- Watertight housing for a pool robot's control panel, hung under the top cover.
- Datum: the display's axis; y away from the button; height 0 at the plane of the polycarbonate back plate.
- Board: 33.2 × 61.2 × 1.6 mm, centred at y −15, underside at height 6, with 2.7 mm holes at (±12, −23).
- On the board: a switch at (0, −36) with its top at 11.4, a ring of LEDs under the display and a lamp at (13, −43).
- Soft button, 19 mm across, above the switch; light guide 3.6 mm across above the lamp.
- Polycarbonate ring, 13 mm across and 2 wide, lit on the display's face.
- Top cover: a 35.6 mm hole for the display, its surface at height 18.5; two bosses at (±28, −12) that end at height 3; a collar round the button, 23 mm across, and two 3 mm stops at (±15, 14), which end at height 15.1 and keep the housing from rocking.
- Water pressure 39 kPa, sun.
- 30,000 a year.

Back plate and light ring are polycarbonate, so this housing is too: all three can be welded into one watertight pod without a gasket. It is moulded in black, which keeps stray light in.

The pod is 38 × 66 mm with 1.8 mm walls and is open at the back, so the board goes in from below onto two bosses. A 35 mm disc rises through the cover's hole to height 22, 3.5 mm above the surface round it.

The disc has a groove 2.2 mm wide and 1.1 deep for the ring. Sixteen 1 mm holes in its floor pass the LEDs' light and leave 0.6 mm of floor on each side, of which the ring covers 0.5 for the weld.

A 15 mm hole lets the soft button be moulded through the ceiling and bond to it, so there is no sliding seal. Two ears, 3 mm thick, meet the cover's bosses.

The model, in build123d:

```python
"""Panel housing. The display's axis stands at x 0, y -50; the back plate's plane is at z 189.5."""

import math
from functools import cache
from build123d import *

DRAFT = 0.7
SEAT_DRAFT = 0.6
SIDES = (-1, 1)
SMALL, MEDIUM, LARGE = 2.2, 2.9, 3.5
PILOT = {SMALL: 1.7, MEDIUM: 2.3, LARGE: 2.8}
CLEAR = {SMALL: 2.7, MEDIUM: 3.4, LARGE: 4.1}
BOSS = {SMALL: 4.8, MEDIUM: 6.2, LARGE: 7.2}
DISPLAY_Y, DISPLAY_D, DISPLAY_Z, RING_D = -50, 35, 211.5, 13
LIGHT_HOLE_D, LIGHT_HOLES = 1, 16  # under the ring, which is welded to the land on both sides of them
BUTTON_Y = -86
LAMP_AT = (13, -93)
LAMP_D = 3.6
POD = [(-19, -98, 4), (19, -98, 4), (19, -32, 4), (-19, -32, 4)]
POD_Z0, POD_Z1, POD_WALL, PANEL_Z = 189.5, 204.5, 1.8, 195.5
POD_SCREWS, PANEL_SCREWS, POD_STOPS = ([(s * x, y) for s in SIDES] for x, y in ((28, -62), (12, -73), (15, -36)))
POD_EAR = 3
BOARD = 1.6
BUTTON_NECK = 15


def outline(corners, level=0.0, closed=True):
    """A wire through corners (x, y, radius), at that height."""
    points, runs = [Vector(x, y, level) for x, y, _ in corners], []
    for k, (point, (_, _, radius)) in enumerate(zip(points, corners)):
        if not radius:
            runs.append((point, point, point))
            continue
        back, on = (points[k - 1] - point).normalized(), (points[(k + 1) % len(points)] - point).normalized()
        half = math.acos(back.dot(on)) / 2
        reach = radius / math.tan(half)
        runs.append((point + back * reach, point + (back + on).normalized() * (radius / math.sin(half) - radius), point + on * reach))
    edges = []
    for run, after in zip(runs, runs[1:] + runs[:1]):
        if run[0] is not run[2]:
            edges.append(Edge.make_three_point_arc(*run))
        if closed or after is not runs[0]:
            edges.append(Edge.make_line(run[2], after[0]))
    return Wire(edges)


def inset(corners, by):
    """The same outline, smaller all round (larger, if by is negative)."""
    points = [complex(x, y) for x, y, _ in corners]
    hand = math.copysign(1, sum((a.conjugate() * b).imag for a, b in zip(points, points[1:] + points[:1])))
    moved = []
    for k, (point, (_, _, radius)) in enumerate(zip(points, corners)):
        a, b = ((v / abs(v)) for v in (point - points[k - 1], points[(k + 1) % len(points)] - point))
        turn = a.conjugate() * b
        point += 1j * hand * (a + b) * by / (1 + turn.real)
        moved.append((point.real, point.imag, radius and max(radius - by * math.copysign(1, hand * turn.imag), 0.2)))
    return moved


def oblong(x0, x1, y0, y1, radius=0):
    return [(x0, y0, radius), (x1, y0, radius), (x1, y1, radius), (x0, y1, radius)]


def centred(width, length, radius=0):
    return oblong(-width / 2, width / 2, -length / 2, length / 2, radius)


def tan(degrees):
    return math.tan(math.radians(degrees))


def round_tip(solid, root, tip, radius):
    return solid.fillet(radius, solid.edges().group_by(Axis.Z)[-1 if tip > root else 0]) if radius else solid


class Pad(BasePartObject):
    """A rib, wall or pocket between two levels. It has its outline at the tip, and widens toward the root by its draft. edge: a radius round the tip."""

    def __init__(self, corners, root, tip, draft=DRAFT, mode=Mode.ADD, edge=0):
        if draft:
            solid = Solid.make_loft([outline(inset(corners, -abs(tip - root) * tan(draft)), root), outline(corners, tip)], ruled=True)
        else:
            solid = Solid.extrude(Face(outline(corners, root)), (0, 0, tip - root))
        super().__init__(round_tip(solid, root, tip, edge), mode=mode)


class Boss(BasePartObject):
    """A round boss or cored hole between two levels, d across at the tip."""

    def __init__(self, d, root, tip, draft=DRAFT, mode=Mode.ADD, edge=0):
        plane, height = Plane((0, 0, root), (1, 0, 0), (0, 0, math.copysign(1, tip - root))), abs(tip - root)
        solid = Solid.make_cone(d / 2 + height * tan(draft), d / 2, height, plane) if draft else Solid.make_cylinder(d / 2, height, plane)
        super().__init__(round_tip(solid, root, tip, edge), mode=mode)


class Bore(Boss):
    """A plain hole between two levels."""

    def __init__(self, d, a, b, mode=Mode.SUBTRACT):
        super().__init__(d, a, b, 0, mode)


class Pilot(Boss):
    """A cored hole for a thread-forming screw; it has its size at 5 from the mouth."""

    def __init__(self, screw, mouth, end, mode=Mode.SUBTRACT):
        super().__init__(PILOT[screw] - 2 * (abs(end - mouth) - 5) * tan(SEAT_DRAFT), mouth, end, SEAT_DRAFT, mode)


class Turned(BasePartObject):
    """A section of points (radius, height) or (radius, height, corner radius), revolved about z."""

    def __init__(self, section, mode=Mode.ADD):
        face = Plane.XZ * Face(outline([(*p, 0)[:3] for p in section]))
        super().__init__(Solid.revolve(face, 360, Axis.Z), mode=mode)


@cache
def make_panel_housing():
    ceiling, r, corner = POD_Z1 - POD_WALL, DISPLAY_D / 2, POD_WALL / 2
    with BuildPart() as display:
        with Locations((0, DISPLAY_Y)):
            Turned([(0, ceiling), (r + 1.2, ceiling), (r + 1.2, POD_Z1), (r + 0.09, POD_Z1, corner), (r, DISPLAY_Z - 0.7), (r - 0.7, DISPLAY_Z), (0, DISPLAY_Z)])
        Pad(inset(POD, (DISPLAY_Z - POD_Z1) * tan(DRAFT)), POD_Z0, DISPLAY_Z, mode=Mode.INTERSECT)
    with BuildPart() as pod:
        Pad(POD, POD_Z0, POD_Z1)
        add(display.part)
        Pad(oblong(-32.5, 32.5, POD_SCREWS[0][1] - 5, POD_SCREWS[0][1] + 9, 3), POD_Z0, POD_Z0 + POD_EAR, 0)
        Pad(inset(POD, POD_WALL), POD_Z0, ceiling, mode=Mode.SUBTRACT, edge=corner)
        with Locations((0, DISPLAY_Y)):
            Boss(DISPLAY_D - 4, ceiling - corner, DISPLAY_Z - 2.3, mode=Mode.SUBTRACT, edge=corner)
            Turned([(RING_D / 2 - 2.1, DISPLAY_Z - 1.1), (RING_D / 2 + 0.1, DISPLAY_Z - 1.1), (RING_D / 2 + 0.1, DISPLAY_Z), (RING_D / 2 - 2.1, DISPLAY_Z)], Mode.SUBTRACT)
            with PolarLocations(RING_D / 2 - 1, LIGHT_HOLES):
                Bore(LIGHT_HOLE_D, ceiling, DISPLAY_Z)
        with Locations(*PANEL_SCREWS):
            Boss(BOSS[SMALL], ceiling, PANEL_Z + BOARD)
            Pilot(SMALL, PANEL_Z + BOARD, ceiling + 0.3)
        with Locations(*POD_SCREWS):
            Bore(CLEAR[MEDIUM], POD_Z0, POD_Z1)
        with Locations((0, BUTTON_Y)):
            Bore(BUTTON_NECK, ceiling, POD_Z1)
        with Locations(LAMP_AT):
            Bore(LAMP_D + 0.05, ceiling, POD_Z1)
    return pod.part


def screw(d, length, head, height, point):
    with BuildPart() as part:
        Turned([(0, height), (0.33 * head, height), (head / 2, 0.58 * height), (head / 2, 0), (d / 2, 0), (d / 2, point - length), (d / 2 - point / 2, -length), (0, -length)])
        with PolarLocations(0, 2, angular_range=180):
            Pad(centred(0.3 * head, 0.12 * head), height, 0.35 * height, 8, Mode.SUBTRACT)
    return part.part


result = make_panel_housing()
```
